- Holds a 70 mm mug with a handle and a phone of 85 x 15 mm beside a garden chair, 2 kg in all.
- Mounts on two crossed legs, 22 mm steel tubes in one upright plane. Their axes cross at the datum point. Below it the front leg slopes 62 degrees to the floor and the rear leg 47 degrees, away from each other.
- Usable leg: from 50 mm below the datum to 125 mm on the front leg and 140 mm on the rear.
- Inboard, the seat's frame passes 33 mm from the legs' plane.
- Above, an armrest with its lever reaches 35 mm outboard of that plane. The mug must lift out past it.
- The user takes the tray off, without tools, each time the chair is folded.
- Rain and sun. 100,000 a year.

The legs spread downward, so a tray that grips both at a fixed spacing cannot slide down. I set its top 89 mm below the crossing, where the axes are 131 mm apart.

It is one injection moulding in polypropylene, which bears repeated snapping. The plain grade turns brittle in the sun, so it must be a UV-stabilised one, in black. Each leg gets an open clip with a 20.7 mm mouth for the 22 mm tube, facing inboard, so the tray comes off outward and steeply up.

Both wells are centred 80 mm outboard and begin 40 mm out, clear of the armrest. 20 N there turns the tray with 1.6 N m. Two tabs reach 30 and 45 mm down the legs' outer sides and take that as a push of roughly 50 N.

The mug's well is 80 mm wide and 31 mm deep, with a slot for the handle. The phone's pocket is 100 x 20 mm and 49 mm deep. Rain runs out of each through a 6 mm hole in the middle of its floor. Without the holes it would stand in them up to 31 and 49 mm deep, and the phone would be put into water. Walls are 2.5 mm, stiffened by a 19 mm skirt.

CAD program (FreeCAD, mm):

```python
"""Tray. A skirted deck with a cup well and a phone pocket. It snaps round both legs and rests on their spread; two tabs bear on their outer sides.

The origin lies in the legs' plane at the height of the tray's top, 89 mm below the datum and 40 mm behind it.
X points outboard, Y to the rear and Z up.
"""

import FreeCAD as App
import Part
from FreeCAD import Vector
from math import acos, asin, atan2, cos, degrees, radians, sin, sqrt, tan

TUBE = 22
FLOOR_BAR_Z = 15
FRONT_FOOT_Y = -326
FRONT_ANGLE, HINGE_AT = 62, 582  # the front leg's slope, and its hinge with the rear leg, measured up the leg from the bar at its foot
REAR_ANGLE = -47
FORK_REACH = 25
DRAFT = 1
TRAY_Z, TRAY_WALL, TRAY_SKIRT, TRAY_LIFT = 463, 2.5, 19, 2  # it snaps off outward, rising by TRAY_LIFT to 1
TRAY_OUTLINE = [(-29, -131, 28), (70, -146, 75), (143, -50, 130), (143, 110, 90), (75, 178, 80), (-29, 165, 45)]
CLIP_WALL, CLIP_MOUTH, CLIP_DEEP, TAB_DEEP = 3.5, 20.7, (30, 25), (30, 45)  # snap clips for the 22 mm tube, front and rear
TRAY_RIBS, TRAY_RIB = ((-85, 48), (72, 52)), 1.6  # y, and the x at which each meets a well
CUP_AT, CUP, CUP_DEEP, HANDLE_ANGLE = (80, 96), 80, 34, -62
POCKET_AT, POCKET, POCKET_DEEP, POCKET_ANGLE = (80, -62), (100, 20), 52, 52
DRAIN = 6  # lets the rain out of each well
R = TUBE / 2


def way(angle):
    return Vector(0, cos(radians(angle)), sin(radians(angle)))


def step(point, angle, along, across=0):
    return point + way(angle) * along + way(angle + 90) * across


def meet(a, a_angle, b, b_angle):
    """Where two lines of the side view cross."""
    return step(a, a_angle, (b - a).dot(way(b_angle + 90)) / way(a_angle).dot(way(b_angle + 90)))


FRONT_FOOT = Vector(0, FRONT_FOOT_Y, FLOOR_BAR_Z)
HINGE = step(FRONT_FOOT, FRONT_ANGLE, HINGE_AT)
FORK = step(HINGE, REAR_ANGLE, 0, FORK_REACH)
TRAY_LEGS = [(FRONT_FOOT, FRONT_ANGLE, -1), (FORK, REAR_ANGLE, 1)]  # the leg lies in front (-1) or behind (1)


def bends(points, radii, inset=0):
    """Each corner as the start, middle and end of its bend, moved inward by an inset."""
    for before, corner, after, radius in zip(points, points[1:], points[2:], radii):
        a, b = (corner - before).normalize(), (after - corner).normalize()
        half = acos(a.dot(b)) / 2
        inward = (b - a).normalize()
        corner = corner + inward * (inset / cos(half))
        radius = radius - inset
        middle = corner + inward * (radius * (1 / cos(half) - 1))
        yield corner - a * (radius * tan(half)), middle, corner + b * (radius * tan(half))


def pad(x, y, z, draft=DRAFT):
    """A drafted block between two values each of x, y and z; it has its sizes at the first z."""
    width, length, height = x[1] - x[0], y[1] - y[0], z[1] - z[0]
    inset = abs(height) * tan(radians(draft))
    block = Part.makeWedge(
        -width / 2, 0, -length / 2, -length / 2 + inset, -width / 2 + inset,
        width / 2, abs(height), length / 2, length / 2 - inset, width / 2 - inset,
    )
    turn = App.Rotation(Vector(1, 0, 0), 90 if height > 0 else -90)
    block.Placement = App.Placement(Vector(sum(x) / 2, sum(y) / 2, z[0]), turn)
    return block


def span(half):
    return -half, half


def rounded_outline(corners, z=0, inset=0):
    """A closed outline from corners (x, y, radius)."""
    points = [Vector(x, y, z) for x, y, _ in corners]
    arcs = list(bends([points[-1], *points, points[0]], [r for _, _, r in corners], inset))
    edges, last = [], arcs[-1][2]
    for start, middle, end in arcs:
        edges += [Part.LineSegment(last, start).toShape(), Part.Arc(start, middle, end).toShape()]
        last = end
    return Part.Wire(edges)


def drafted(corners, start, end, inset=0):
    """A solid on a rounded outline that narrows from one z to another."""
    narrowed = inset + abs(end - start) * tan(radians(DRAFT))
    return Part.makeLoft([rounded_outline(corners, start, inset), rounded_outline(corners, end, narrowed)], True, True)


def rounded_rectangle(width, length, radius, x=0):
    """The corners of a rectangle centred on (x, 0)."""
    w, l = width / 2, length / 2
    return [(x - w, -l, radius), (x + w, -l, radius), (x + w, l, radius), (x - w, l, radius)]


def leg_y(point, angle, depth=0):
    """Where a leg's axis lies, so far under the tray's top."""
    return meet(Vector(0, 0, TRAY_Z - depth), 0, point, angle).y


def leg_plane(point, angle):
    """A placement across a leg, 130 before the tray's top: its X points outward, its Y away from the other leg."""
    origin = Vector(0, leg_y(point, angle), 0) + way(angle) * 130
    return App.Placement(origin, App.Rotation(Vector(1, 0, 0), angle + 90))


def leg_exit(angle):
    """The way that a leg leaves its clip by, in degrees from inward toward the other leg."""
    return degrees(atan2(TRAY_LIFT * cos(radians(angle)), 1))


def clip_lip(angle):
    """How far the clip's short jaw stands from the leg's axis."""
    return R * sin(radians(leg_exit(angle)) + asin(CLIP_MOUTH / TUBE))


def tray_hook(point, angle):
    """The room that a leg and its clip take in the tray, and that the leg leaves by."""
    r, out = R + CLIP_WALL - 1, tan(radians(leg_exit(angle)))
    corners = [(R + 2, -75, 0.5), (R + 2, r, 0.5), (r * (1 - sqrt(1 + out * out)) / out, r, r),
               (-40, r * sqrt(1 + out * out) - 40 * out, 1), (-40, -75, 1)]
    hook = Part.Face(rounded_outline(corners)).extrude(Vector(0, 0, 260))
    hook.Placement = leg_plane(point, angle)
    return hook


def tray_clip(point, angle, deep):
    """A long springy jaw that hooks round the leg, and a short one opposite."""
    lip, outer, end_x = clip_lip(angle), R + CLIP_WALL, R + 2.5
    # the wedge that opens the C, so that it snaps over the leg
    middle, half = radians(180 + leg_exit(angle)), asin(CLIP_MOUTH / TUBE)
    tip, heel = middle - half, middle + half

    a, b, c = [Vector(cos(t), sin(t), 0) for t in (radians(90), (radians(90) + tip) / 2, tip)]
    long_jaw = Part.Wire([curve.toShape() for curve in (
        Part.LineSegment(Vector(end_x, R, 0), a * R),
        Part.Arc(a * R, b * R, c * R),
        Part.LineSegment(c * R, c * outer),
        Part.Arc(c * outer, b * outer, a * outer),
        Part.LineSegment(a * outer, Vector(end_x, outer, 0)),
        Part.LineSegment(Vector(end_x, outer, 0), Vector(end_x, R, 0)),
    )])
    low = -lip - CLIP_WALL
    short_jaw = Part.makePolygon([
        Vector(-lip / tan(heel), -lip, 0),
        Vector(low / tan(heel), low, 0),
        Vector(end_x, low, 0),
        Vector(end_x, -lip, 0),
        Vector(-lip / tan(heel), -lip, 0),
    ])
    room = pad(span(TUBE), span(200), (-1, -deep), 0)
    jaws = []
    for outline in (long_jaw, short_jaw):
        jaw = Part.Face(outline).extrude(Vector(0, 0, 260))
        jaw.Placement = leg_plane(point, angle)
        jaws.append(jaw.common(room))
    return jaws


def clip_reach(point, angle, side, deep):
    """A clip's ends in y: at the top of its short jaw and at the foot of its long one."""
    half = (R + CLIP_WALL + 0.5) / abs(sin(radians(angle)))
    return leg_y(point, angle) - side * half, leg_y(point, angle, deep) + side * half


def tray_windows():
    """The openings through which the mould forms the upper sides of the jaws."""
    for (point, angle, side), deep in zip(TRAY_LEGS, CLIP_DEEP):
        near, far = clip_reach(point, angle, side, deep)
        lip = leg_y(point, angle, deep) - side * (clip_lip(angle) - 0.3) / abs(sin(radians(angle)))
        above = Part.makeBox(2 * TUBE, 2 * TUBE, 260, Vector(-TUBE, -clip_lip(angle), 0))
        above.Placement = leg_plane(point, angle)
        yield pad((-R - CLIP_WALL - 2, R + 0.3), sorted((leg_y(point, angle) - side * 5, far)), (-deep, 1), -2 * DRAFT).cut(tray_hook(point, angle))
        yield pad((3, R + 0.3), sorted((near, lip)), (-deep, 1), -2 * DRAFT).common(above)


def tray_gap():
    return pad((-40, R + 2), [leg_y(point, angle) for point, angle, _ in TRAY_LEGS], (-TRAY_SKIRT, 0), 3 * DRAFT)


def cup_well(top, bottom, wall=0):
    """The cup's room with that of its handle, grown by a wall."""
    radius, height = CUP / 2 + wall, top - bottom
    bowl = Part.makeCone(radius - height * tan(radians(DRAFT)), radius, height, Vector(0, 0, bottom))
    handle = drafted(rounded_rectangle(44 + 2 * wall, 24 + 2 * wall, 8 + wall, CUP / 2), top, bottom)
    well = bowl.fuse(handle)
    well.Placement = App.Placement(Vector(*CUP_AT, 0), App.Rotation(Vector(0, 0, 1), HANDLE_ANGLE))
    return well


def pocket_well(top, bottom, wall=0):
    """The phone's room, grown by a wall."""
    well = drafted(rounded_rectangle(POCKET[0] + 2 * wall, POCKET[1] + 2 * wall, 4 + wall), top, bottom)
    well.Placement = App.Placement(Vector(*POCKET_AT, 0), App.Rotation(Vector(0, 0, 1), POCKET_ANGLE))
    return well


deck, spine = -1 - TRAY_WALL, (R, R + CLIP_WALL + 0.3)
wells = [(CUP_DEEP, cup_well), (POCKET_DEEP, pocket_well)]
ends = [clip_reach(*leg, deep + 6) for leg, deep in zip(TRAY_LEGS, CLIP_DEEP)]

tray = drafted(TRAY_OUTLINE, -TRAY_SKIRT, 0)
tray = tray.cut(drafted(TRAY_OUTLINE, -TRAY_SKIRT, deck, TRAY_WALL))
# the deck lies inside a low rim
tray = tray.cut(Part.Face(rounded_outline(TRAY_OUTLINE, -1, TRAY_WALL)).extrude(Vector(0, 0, 1)))
for y, x in TRAY_RIBS:
    tray = tray.fuse(pad((R + 2, x), (y, y + TRAY_RIB), (deck, 3 - TRAY_SKIRT), DRAFT / 2))
for deep, well in wells:
    tray = tray.fuse(well(deck, -deep, TRAY_WALL)).cut(well(0, -deep + TRAY_WALL))
# a drain through the middle of each well's floor
for x, y in (CUP_AT, POCKET_AT):
    tray = tray.cut(Part.makeCylinder(DRAIN / 2, POCKET_DEEP, Vector(x, y, -POCKET_DEEP - 1)))
for point, angle, _ in TRAY_LEGS:
    tray = tray.cut(tray_hook(point, angle))
tray = tray.cut(tray_gap())
tray = tray.fuse(pad(spine, (ends[0][0] - 5, ends[1][0] + 5), (-1, -TRAY_SKIRT), DRAFT / 2))
for y, deep in zip(ends, TAB_DEEP):
    tray = tray.fuse(pad(spine, sorted(y), (-1, -deep), DRAFT / 2))
for window in tray_windows():
    tray = tray.cut(window)
for (point, angle, _), deep in zip(TRAY_LEGS, CLIP_DEEP):
    for jaw in tray_clip(point, angle, deep):
        tray = tray.fuse(jaw)

result = tray.removeSplitter()
Part.show(result)
```
